A gearmotor drives a short axle through a jaw coupling. This part holds the motor on the axle's bearing housing and keeps the two shafts in line. Distances run along the axis from the motor's face.

- Motor: 36 diameter; centring boss 22 × 2; four M3 threads, 5 deep, on a 28 circle at 45°.
- Housing: spigot 33.96 diameter from 32 to 47, where its flange begins; four radial M4 threads at 42.15, 90° apart. The upper and lower ones take this part's screws. On the two rear drives, a screw from the box's corner passes through this part into one at the side, and tensions the belt.
- Coupling: 20 diameter, from 3.5 to 28.5, with set screws at 7.75 and 24.25. A 12 mm E-clip sits on the axle at 30. All must be reached after assembly.
- Torque: 2.3 N m.
- Room: 24 from the axis upward.
- Four a year, in a closed box that may be damp.

Alignment decides this one. A folded bracket would leave the two centres to hole positions and bends. I turn a bell from 6061-T6 bar and bore the 22.04 motor seat and the 34 housing seat in one chucking, so they share an axis. Each has 0.04 of clearance.

The bell is 47 long and 38 outside, with a 4 mm end wall. An M3 × 8 screw then has 4 mm of thread in the motor. The screw heads fit between the 20 mm coupling and the 34 bore.

Two opposite windows, 14 wide, run from 5 to 33. They open on both set screws and the E-clip. The torque leaves about 2300 / 36 = 64 N on each of the two wide strips between them, which is little for a 2 mm wall. Flats 37 apart give the radial screws' heads a seat.

The part in FreeCAD (millimetres):

```python
"""Motor bracket. A bell that centres the gearmotor's boss (z = 0) on the bearing housing; its windows open on the coupling's set screws and the E-clip."""

import math
import FreeCAD as App
import Part
from FreeCAD import Vector

CLEAR = {2: 2.4, 3: 3.4, 4: 4.5}
EDGE = 0.4  # lead-in on bores, spigots and shaft ends
PILOT = 0.04  # clearance of spigots
SHEET = 1.0
HALF = 135
AXLE_BEARING_FLANGE_T = 1.5  # F608
HOUSING_L = 22
HOUSING_D = 34
HOUSING_FLANGE = 7
HOUSING_SINK = (25.4, 1.7)
HOUSING_Y = HALF - SHEET - HOUSING_L
BEARING_Y = (HOUSING_Y - AXLE_BEARING_FLANGE_T, HALF - SHEET - HOUSING_SINK[1] + AXLE_BEARING_FLANGE_T)
CORNER_Y = sum(BEARING_Y) / 2  # the corner screws point at the housings, between their bearings
MOTOR_Y = 80
MOTOR_PCD = 28
MOTOR_BOSS = (22, 2)
MOTOR_SCREWS = [(MOTOR_PCD / 2 * math.cos(a), MOTOR_PCD / 2 * math.sin(a)) for a in map(math.radians, (45, 135, 225, 315))]
BRACKET_D, BRACKET_FLATS, BRACKET_T, BRACKET_WINDOW, BRACKET_WINDOW_Z = 38, 37, 4, (28, 14, 3), 19
BRACKET_L = HALF - SHEET - HOUSING_FLANGE - MOTOR_Y
UP = Vector(0, 0, 1)


def radial_bores(d, radius, z, depth):
    """Four holes through a round wall, toward the z axis."""
    return [Part.makeCylinder(d / 2, depth, Vector(radius * x, radius * y, z), Vector(-x, -y, 0)) for x, y in ((1, 0), (0, 1), (-1, 0), (0, -1))]


def half_section(points):
    """Half section of a turned piece, from (radius, z) corners."""
    corners = [Vector(0, r, z) for r, z in points]
    return Part.Face(Part.makePolygon(corners + corners[:1]))


def bracket_window():
    height, width, radius = BRACKET_WINDOW
    window = Part.makeBox(width, BRACKET_D, height, Vector(-width / 2, -BRACKET_D / 2, BRACKET_WINDOW_Z - height / 2))
    return window.makeFillet(radius, [e for e in window.Edges if e.BoundBox.YLength > BRACKET_D / 2])


boss, bore, outside = (MOTOR_BOSS[0] + PILOT) / 2, HOUSING_D / 2, BRACKET_D / 2
bracket = half_section([(boss, EDGE), (boss + EDGE, 0), (outside - EDGE, 0), (outside, EDGE), (outside, BRACKET_L), (bore + EDGE, BRACKET_L),
                        (bore, BRACKET_L - EDGE), (bore, BRACKET_T), (boss, BRACKET_T)]).revolve(Vector(0, 0, 0), UP, 360)
bracket = bracket.common(Part.makeBox(2 * BRACKET_D, BRACKET_FLATS, BRACKET_L, Vector(-BRACKET_D, -BRACKET_FLATS / 2, 0)))
bracket = bracket.cut(bracket_window())

holes = [Part.makeCylinder(CLEAR[3] / 2, BRACKET_T, Vector(x, y, 0), UP) for x, y in MOTOR_SCREWS]
holes += radial_bores(CLEAR[4], BRACKET_D / 2, CORNER_Y - MOTOR_Y, 3)
for hole in holes:
    bracket = bracket.cut(hole)

result = bracket.removeSplitter()
Part.show(result)
```
